Six times a year we need the rear closure of a round underwater camera case, through which the camera's cable leaves. Take the case's rear face as zero, positive outward. Inside the case is a thread M30 × 1 from −12 to −6, and from −6 to 0 a smooth bore of 31 mm for an O-ring 28 × 2. The case is 36 mm across. The 6 mm cable passes a gland with an M10 × 1 thread 12 long, whose collar is 13 mm across. The closure is taken off for repairs with an ordinary spanner, and spare cable has to lie inside. It is towed through wet, gritty sewers with the cable trailing from it.

I turn it from 6061, like a hollow plug, and anodise it. The thread holds it and the O-ring behind the thread seals it. The ring's groove has a floor of 28 mm in the 31 mm bore, so the 2 mm cord is squeezed by a quarter. Those two diameters alone set the squeeze, so it doesn't depend on how hard the closure is tightened. A 36 mm shoulder stops on the case's rear face and sets how deep the ring sits in the bore.

Outside it is 30 long. A 22 mm bore runs in from the case to 18 and gives the cable room for slack. The last 12 mm stay solid for the gland's whole thread.

From 14 on the outside tapers to 19 mm, still wider than the gland's collar, so there is no square end to catch when it is dragged. Two flats, 30 across, start at 12 and give a spanner about 7 mm to hold. Two shallow grooves run round the full diameter.

The part in FreeCAD (millimetres):

```python
"""Camera tail. z runs outward along its axis; the case's rear face, the brief's zero, is at z = 88 (BARREL_END)."""

import math
import FreeCAD as App
import Part
from FreeCAD import Vector

BARREL_D = 36
BARREL_END = 88
TAIL_END = 118
TAIL_GROOVES = (92, 97)
GROOVE_EDGE = 0.2
TAIL_THREAD = 30
TAIL_FLATS, TAIL_FLATS_Z = 30, 100
SIDES = (-1, 1)


def section(*corners):
    """The half section of a round piece from its (radius, z) corners; a third number chamfers that corner."""
    points = []
    for before, corner, after in zip(corners[-1:] + corners[:-1], corners, corners[1:] + corners[:1]):
        for other in (before, after) if len(corner) == 3 else (corner,):
            step = corner[2] / math.dist(corner[:2], other[:2]) if other is not corner else 0
            points.append((corner[0] + (other[0] - corner[0]) * step, corner[1] + (other[1] - corner[1]) * step))
    return points


def turned(points):
    corners = [Vector(r, 0, z) for r, z in points]
    half = Part.Face(Part.makePolygon(corners + corners[:1]))
    return half.revolve(Vector(0, 0, 0), Vector(0, 0, 1), 360)


def block(xs, ys, zs):
    size = [abs(b - a) for a, b in (xs, ys, zs)]
    return Part.makeBox(*size, Vector(min(xs), min(ys), min(zs)))


TAIL_RING, TAIL_RING_Z = 28, BARREL_END - 3.6


def grooved(r, starts, width, depth, *edge):
    """With an edge, both lips are chamfered by it."""
    return [point for z in starts for point in ((r, z, *edge), (r - depth, z), (r - depth, z + width), (r, z + width, *edge))]


TAIL_SECTION = section((11, BARREL_END - 12), (TAIL_THREAD / 2, BARREL_END - 12, 0.7), (TAIL_THREAD / 2, TAIL_RING_Z - 1.4), (TAIL_RING / 2, TAIL_RING_Z - 1.4), (TAIL_RING / 2, TAIL_RING_Z + 1.4), (15.45, TAIL_RING_Z + 1.4),  # O-ring 28 x 2
                       (15.45, BARREL_END), (BARREL_D / 2, BARREL_END, 0.5), *grooved(BARREL_D / 2, TAIL_GROOVES, 1.5, 1, GROOVE_EDGE), (BARREL_D / 2, TAIL_END - 16), (9.5, TAIL_END), (0, TAIL_END), (0, TAIL_END - 12), (11, TAIL_END - 12))

tail = turned(TAIL_SECTION)
tail = tail.cut(Part.makeCylinder(10 / 2, 12, Vector(0, 0, TAIL_END - 12)))  # M10 x 1
for side in SIDES:
    tail = tail.cut(block((-BARREL_D / 2, BARREL_D / 2), (side * TAIL_FLATS / 2, side * BARREL_D), (TAIL_FLATS_Z, TAIL_END)))

result = tail
Part.show(result)
```
